Two flat bars, 25.4 mm wide, meet on a hinge pin and must stay locked at a bend of 47.5 degrees. Each carries a 6 mm hardened pin 25.4 mm from the hinge, which stands 7.3 mm out on both sides; one of these parts on each side ties the two pins together. The hinge sees up to 3.4 N m, and a point 200 mm away from it, where a surgical robot's axes cross, may shift by only a few tenths of a millimetre. Four are needed a year.

The pins' spacing follows from the triangle: 2 x 25.4 x cos 23.75° = 46.5 mm. The line between them passes only 10.2 mm from the hinge, and that short lever governs the part. An error of 0.02 mm in the span moves the distant point by 0.02 / 10.2 x 200 = 0.4 mm.

So the outline can be laser-cut from 3 mm aluminium 6061, but the two holes are drilled and reamed afterwards in one set-up, to a position of 0.02. They are 5.98 mm and press onto the pins, which removes play and needs no screws.

Strength is easy. The moment puts 3.4 / 0.0102 / 2 = 167 N in each strap. Beside a hole 6.7 x 3 mm remains, so the stress is about 8 MPa. Round ends, 12.7 mm wide, keep an even wall round each pin.

The part in build123d (millimetres):

```python
"""Short brace."""

from math import cos, radians
from build123d import *

STRIP = 3
LEAD_IN = 0.3
PRESS = 0.02
ARC_2 = 47.5
PIN_D = 6
BRACE_AT_2 = 25.4
BRACE_W = 12.7
SHORT_BRACE = 2 * BRACE_AT_2 * cos(radians(ARC_2 / 2))
UP = (0, 0, 1)
UNDER_TOP = (Align.CENTER, Align.CENTER, Align.MAX)


def on(spots, z, out=UP):
    """Hole mouths at height z, open toward out."""
    return mouths([(x, y, z) for x, y in spots], out)


def mouths(points, out):
    return [Plane(point, z_dir=out).location for point in points]


def hole(places, d, depth, lead_in=0):
    with Locations(*places):
        Hole(d / 2, depth)
        if lead_in:
            Cone(d / 2 - lead_in, d / 2 + lead_in, 2 * lead_in, align=UNDER_TOP, mode=Mode.SUBTRACT)


span = SHORT_BRACE

with BuildPart() as part:
    with BuildSketch():
        SlotCenterToCenter(span, BRACE_W)
    extrude(amount=STRIP / 2, both=True)
    ends = [(-span / 2, 0), (span / 2, 0)]
    hole(on(ends, STRIP / 2), PIN_D - PRESS, STRIP, LEAD_IN)

result = part.part
```
